The gearmotor of a furnace lift drives a screw through a toothed belt. The motor stands upright in a 48 mm hole of an 18 mm thick plate, and this part holds it there, from below, so that it can slide to tension the belt.

Positions are from the motor's axis, heights from the thick plate's underside.

- Motor: 42 mm in diameter, with a centring boss 16 mm across and 2 mm high, and four M3 threads, 7 mm deep, on a 31 mm circle at 45°.
- The thick plate has slots for M4 screws at x ±18, y ±27. The screws are turned from above, and nobody can reach below to hold a nut.
- Slide: 2 mm each way along x.
- The pulley's hub starts 5 mm below.
- Torque 0.36 N m on a pulley of 9.5 mm pitch radius; motor mass 0.5 kg.
- 40 a year.

The torque needs a difference of 0.36 / 0.0095 = 38 N between the belt's two strands. Tensioned to some 30 N each, so that neither goes slack, they pull the motor with 60 N together, and the motor weighs 5 N. A flat plate carries that, clamped by friction under the thick one. It is cut by laser from 3 mm DC01 steel and zinc plated; there is no bend.

Because no hand reaches below, the M4 nuts are clinched into the plate, in 5.4 mm holes. The belt can then be set from above by loosening four screws.

A 16.3 mm hole centres the motor's boss, which is 2 mm high and so does not come through. M3×8 screws from below reach 5 mm into the motor. At 3 mm the plate leaves 2 mm before the pulley's hub.

The outline is 54 × 68 mm. Along the slide it overlaps the 48 mm hole by 3 mm on each side, a little more than the 2 mm of travel.

The part in CadQuery (millimetres):

```python
"""Motor plate. z = 0 is its lower face; the thick plate's underside lies on its upper face, at z = 3."""

import math
import cadquery as cq

CLEAR = {2: 2.4, 2.5: 2.9, 3: 3.4, 4: 4.5, 5: 5.5, 6: 6.6}  # ISO 273 medium
CLINCH_HOLE = {3: 4.2, 4: 5.4}
DIAGONALS = (45, 135, 225, 315)
MOTOR_PCD = 31
MOTOR_PLATE_T = 3
MOTOR_PLATE_SCREWS = [(u, v) for u in (-18, 18) for v in (-27, 27)]


def polar(r, angle):
    return r * math.cos(math.radians(angle)), r * math.sin(math.radians(angle))


def circle(d, angles):
    return [polar(d / 2, a) for a in angles]


t = MOTOR_PLATE_T
result = (
    cq.Workplane("XY")
    .box(54, 68, t, centered=(True, True, False))
    .edges("|Z")
    .fillet(4)
    .faces(">Z")
    .workplane(origin=(0, 0, t))
    .hole(16.3)
    .pushPoints(circle(MOTOR_PCD, DIAGONALS))
    .hole(CLEAR[3])
    .faces(">Z")
    .workplane(origin=(0, 0, t))
    .pushPoints(MOTOR_PLATE_SCREWS)
    .hole(CLINCH_HOLE[4])
)
```
